In a servo motor's holding brake, a thin friction disc must turn with the shaft yet float along it. This part joins the two. The datum is the shaft's shoulder, with positions toward the rear.

- Shaft: 22 mm across, with a shoulder of 26 mm at 0 and a retaining ring 24.7 mm across at 17. The key is 6 x 6 x 14 mm, and its top is 13.5 mm from the axis.
- Disc: 3.5 mm thick, with a square hole of 28.08 mm and corners of R3. It works between 9.5 and 13.2.
- The disc arrives from the rear, already inside the assembled brake, where nobody can see or steer it.
- A fixed ring around the hub has a bore of 37 mm.
- Torque: 13.5 N m, in both directions, with little backlash.

Annual need: 20,000.

The disc's hole sets the shape: a 28 mm square, which leaves 0.04 mm a side for sliding. I turn the hub from C45 bar to 35 mm first and then mill the four flats, so the square's corners are already rounded. They clear the R3 corners of the hole, and the fixed ring by 1 mm.

The keyway is broached to 13.8 mm from the axis. Under a flat, that would leave 0.2 mm of steel. I turn the square by 45 degrees so that the keyway points into a corner, where at least 2.1 mm remains up to the tapered nose. At 13.5 N m the key's 8 mm of straight flank, 2.5 mm high, sees about 61 MPa.

The last 3 mm taper to a nose of 27 mm. This is narrower than the square hole, so the hidden disc centres itself and drops on as the shaft is turned. The nose begins at 14, beyond the disc's working place.

The model, in build123d:

```python
"""Brake hub. Its nose is narrower than the square, and centres the disc as the assembled brake goes on."""

from build123d import *

BREAK = 0.5  # lead-in chamfers
HUB_SEAT = 22
HUB_KEY = (6, 6, 14)
HUB_L = 17
HUB_D = 35
HUB_SQUARE = 28
HUB_KEYWAY = 13.8
HUB_NOSE = (27, 3)


def outline(corners, plane=Plane.XY):
    """A face through corners (x, y), or (x, y, radius) where they are rounded."""
    with BuildSketch(plane) as sketch:
        Polygon(*[c[:2] for c in corners], align=None)
        for radius in sorted({c[2] for c in corners if len(c) > 2}):
            spots = [Vector(c[:2]) for c in corners if c[2:] == (radius,)]
            fillet([v for v in sketch.vertices() if any((Vector(v) - s).length < 1e-4 for s in spots)], radius)
    return sketch.sketch


def section(corners):
    """Half a section (radius, z), to be revolved."""
    return outline(corners, Plane.XZ)


HUB_OUTSIDE = [(HUB_NOSE[0] / 2, HUB_L), (HUB_D / 2, HUB_L - HUB_NOSE[1]), (HUB_D / 2, BREAK), (HUB_D / 2 - BREAK, 0)]

bore = HUB_SEAT / 2
with BuildPart() as hub:
    revolve(section([*HUB_OUTSIDE, (bore + BREAK, 0), (bore, BREAK), (bore, HUB_L - BREAK), (bore + BREAK, HUB_L)]), Axis.Z)
    Box(HUB_SQUARE, HUB_SQUARE, 2 * HUB_L, rotation=(0, 0, 45), mode=Mode.INTERSECT)
    Box(HUB_KEYWAY, HUB_KEY[0] + 0.02, 2 * HUB_L, align=(Align.MIN, Align.CENTER, Align.CENTER), mode=Mode.SUBTRACT)

result = hub.part
```
